This is the moving member of the robot arm's telescope, with a 300 mm stroke. It slides through a plastic bush with a 25.4 mm square bore, set in the front of an outer tube that is 31 mm square inside. A 12 mm screw runs inside it.

Datum: the wrist's front bolt, x rearward, telescope drawn in.
- Wrist bracket on the left side: M6 bolts at x = 0 and 60. Their heads must end up inside, put in from the right.
- Cable rail on the right side: M4 screws at x = 16 and 44.
- Bush: from x = 80 to 143.
- Nut carrier: plugs into the rear end, shoulder at x = 675, M4 cross screws at x = 663.

Something on the tube must stop it at full stroke against the bush's rear face. The wrist and load bend it with 75 N m at the bush's mouth. It gets wet and dusty. 100 a year.

The bush asks for a 25 mm square outside, and the screw needs a clear way inside. Extruded 25 x 25 x 2 box section in 6061-T6 gives both: 21 mm of room round a 12 mm screw. It is sawn to 690 mm, drilled and anodised.

The section's modulus is about 1,280 mm³, so 75 N m makes 59 MPa, less than a quarter of what the alloy yields at. The holes in the loaded stretch sit at mid-height of the side walls, where bending stress is lowest.

For the wrist the left wall has 6.6 mm holes, and the right wall has 11.5 mm holes opposite, through which the bolt heads pass. The rail's screws get blind rivet nuts, as a 2 mm wall is too thin for a thread that is pulled on.

The end stop is an M4 screw head on each side, of 3.8 mm radius. Its place follows from the stroke: 143 + 300 + 3.8 = 446.8 mm. Button heads, 2.2 mm high, pass in the 3 mm between this tube and the outer one. The stop's screws may be 6 mm long at most, as the 12 mm screw turns 12.5 - 6 = 6.5 mm below the tube's outer face.

The part in CadQuery (millimetres):

```python
"""Inner tube. x is the brief's less 715, the left side lies at -y, and the tube's axis at z = 118."""

import cadquery as cq

STAY_SCREW_X = (-699, -671)
BOOM_Z = 118
OUTER_X = (-630, 45)
INNER_TUBE = (25, 25, 2)
INNER_X = (-730, -40)
STROKE = 300
BUSH_L = 58
SLIDER_SCREW_X = -52
WRIST_BOLTS = (-715, -655)
CLEAR = {3: 3.4, 4: 4.5, 5: 5.5, 6: 6.6, 8: 9}


def nut_holes(places, m, depth):
    """Holes for countersunk blind rivet nuts."""
    return places.cskHole(m + 2, m + 4, 90, depth)


def tube(size, xs, y=0, z=0):
    """A length of extruded box section along x."""
    w, h, wall = size
    section = (
        cq.Sketch()
        .rect(w, h)
        .vertices()
        .fillet(wall)
        .reset()
        .rect(w - 2 * wall, h - 2 * wall, mode="s")
    )
    return cq.Workplane("YZ", origin=(xs[0], y, z)).placeSketch(section).extrude(xs[1] - xs[0])


def stop_screw_x():
    return OUTER_X[0] + BUSH_L + STROKE + 3.8


half = INNER_TUBE[0] / 2
left = cq.Workplane("XZ", origin=(0, -half, BOOM_Z))
right = cq.Workplane("ZX", origin=(0, half, BOOM_Z))  # its local y runs along the tube

body = (
    tube(INNER_TUBE, INNER_X, 0, BOOM_Z)
    .copyWorkplane(left)
    .pushPoints([(x, 0) for x in WRIST_BOLTS])
    .hole(CLEAR[6], INNER_TUBE[2])
    .copyWorkplane(right)
    .pushPoints([(0, x) for x in WRIST_BOLTS])
    .hole(11.5, INNER_TUBE[2])  # the screws' heads pass this wall
    .copyWorkplane(left)
    .pushPoints([(SLIDER_SCREW_X, 0)])
    .hole(CLEAR[4], 2 * half)
    .copyWorkplane(left)
    .pushPoints([(stop_screw_x(), 0)])
    .hole(4, 2 * half)
)
result = nut_holes(
    body.copyWorkplane(right).pushPoints([(0, x) for x in STAY_SCREW_X]), 4, INNER_TUBE[2]
)
```
